- Closes the top of a small drone camera and is also what the camera hangs by. The camera weighs 10 g; 50,000 a year.
- Datum: middle of the case's rim, z upwards, lens towards −y.
- Case: 25 × 36 mm, walls 1.15 mm, with a nose 11 mm wide reaching y = −24. Screws of 1.7 mm come up through it at (−6.8, −9) and (6.8, 9), their tips at z = −1.45.
- Camera board: top face at z = −5.5, with 1.9 mm holes at those two places; it must be clamped.
- Three wires, 0.6 mm thick, leave side by side through a notch in the rear wall, 4 mm wide and 4.4 mm deep. A tug must not reach their solder joints.
- Holder: rails under x = ±12.75 to ±14.25, entered rear end first.
- Belly of the drone: at z = 1.35.

The lid doubles as the slide, which saves a separate mounting plate. It is a 1.1 mm ABS plate that overhangs the case by 1.5 mm on each side, and these edges run on the holder's rails. That leaves 0.25 mm under the belly. The flanges' rear ends are chamfered underneath, 1.5 mm long and 0.5 mm high, because they enter first.

Two posts come down to z = −5.5 and press the board onto the case. The case screws pass through the board into their 1.35 mm pilots, so the same two screws close the camera and clamp the board. The pilots stop 0.2 mm below the plate, and the sliding face stays whole.

Two lips, 1.2 mm deep, fit inside the side walls and locate the lid. At the rear a tongue reaches 3.9 mm into the notch. The 0.5 mm left below it squeezes the 0.6 mm wires by 0.1 mm, but that alone doesn't hold them against a tug. The nearest screw is over 10 mm away, and even a full 25 mm width of the 1.1 mm plate (I = 2.77 mm⁴, E = 2300 MPa) lifts there by 2 × 10³ / (3 × 2300 × 2.77) = 0.1 mm under 2 N, which is the whole squeeze. With friction of 0.4 above and below, the wires slip at 1.6 N at most, and a hand pulls harder than that. So before the lid goes on, the three wires are tied together in a knot at least 3 mm thick, close inside the rear wall and with slack between it and the solder joints. The 5.5 mm between board and plate leaves room for it. Even with the lid pushed up against the belly, the gap under the tongue is only 0.5 + 0.25 = 0.75 mm, so the knot can't pass and a tug stops there.

The part in build123d (millimetres):

```python
"""Camera lid. Its overhang at the sides is the flange that slides in the holder."""

import math
from build123d import *

DRAFT = 1.0
PILOT_D = 1.35
BOSS_D = 3.8
SLIDE_PLAY = 0.25  # between mouldings that slide or hook into each other
CAMERA_L = 36
CAMERA_W = 25
NOSE_W = 11
NOSE_L = 6
CASE_WALL, LID_T, LID_LAP = 1.15, 1.1, 1.5
LEAD_NOTCH_W, LEAD_NOTCH_H, LEAD_GRIP = 4, 4.4, 0.5
CAMERA_SCREWS, MODULE_Z, MODULE_T = [(-6.8, -9), (6.8, 9)], -6.3, 0.8
FLANGE_LEAD = (1.5, 0.5)


def tan(degrees):
    return math.tan(math.radians(degrees))


def post(d, z0, z1, at=(0, 0), draft=DRAFT):
    """A drafted boss or core pin, d across at its free end z1, growing towards its root z0."""
    high = abs(z1 - z0)
    plane = Plane((*at, z0), x_dir=(1, 0, 0), z_dir=(0, 0, 1 if z1 > z0 else -1))
    return Solid.make_cone(d / 2 + high * tan(draft), d / 2, high, plane) if draft else Solid.make_cylinder(d / 2, high, plane)


def block(x0, x1, y0, y1, z0, z1, r=0.0, draft=DRAFT):
    """A drafted block with corner radius r; the sizes hold at its root z0."""
    rims = []
    for z, less in ((z0, 0), (z1, abs(z1 - z0) * tan(draft))):
        with BuildSketch(Plane.XY.offset(z), mode=Mode.PRIVATE) as s:
            with Locations(((x0 + x1) / 2, (y0 + y1) / 2)):
                w, h = abs(x1 - x0) - 2 * less, abs(y1 - y0) - 2 * less
                RectangleRounded(w, h, r - less) if r else Rectangle(w, h)
        rims.append(s.sketch.faces()[0].outer_wire())
    return Solid.make_loft(rims, ruled=True)


NOSE_Y = -CAMERA_L / 2 - NOSE_L


def flange_leads():
    """Chamfers under the rear ends of the lid's flanges."""
    (long, high), end = FLANGE_LEAD, CAMERA_L / 2
    side = Face(Wire.make_polygon([(CAMERA_W / 2, y, z) for y, z in ((end - long, 0), (end + long, 0), (end + long, 2 * high))]))
    wedge = Solid.extrude(side, (LID_LAP + 1, 0, 0))
    return [wedge, wedge.mirror(Plane.YZ)]


w = CAMERA_W / 2 + LID_LAP
with BuildPart() as lid:
    add([block(-w, w, -CAMERA_L / 2, CAMERA_L / 2, 0, LID_T), block(-NOSE_W / 2, NOSE_W / 2, NOSE_Y, 0, 0, LID_T)])
    add(flange_leads(), mode=Mode.SUBTRACT)
    inside = CAMERA_W / 2 - CASE_WALL - 0.15
    add([block(s * (inside - 1.2), s * inside, -12, 12, 0, -1.2, draft=3) for s in (1, -1)])  # lips that locate it
    half = LEAD_NOTCH_W / 2 - SLIDE_PLAY
    add(block(-half, half, CAMERA_L / 2 - 1.6, CAMERA_L / 2 - 0.1, 0, LEAD_GRIP - LEAD_NOTCH_H, draft=3))  # tongue that closes the case's notch down to the lead; the knot in the wires stops behind it
    for at in CAMERA_SCREWS:
        add(post(BOSS_D, 0, MODULE_Z + MODULE_T, at))
        add(post(PILOT_D, MODULE_Z + MODULE_T, -0.2, at, 0), mode=Mode.SUBTRACT)

result = lid.part
```
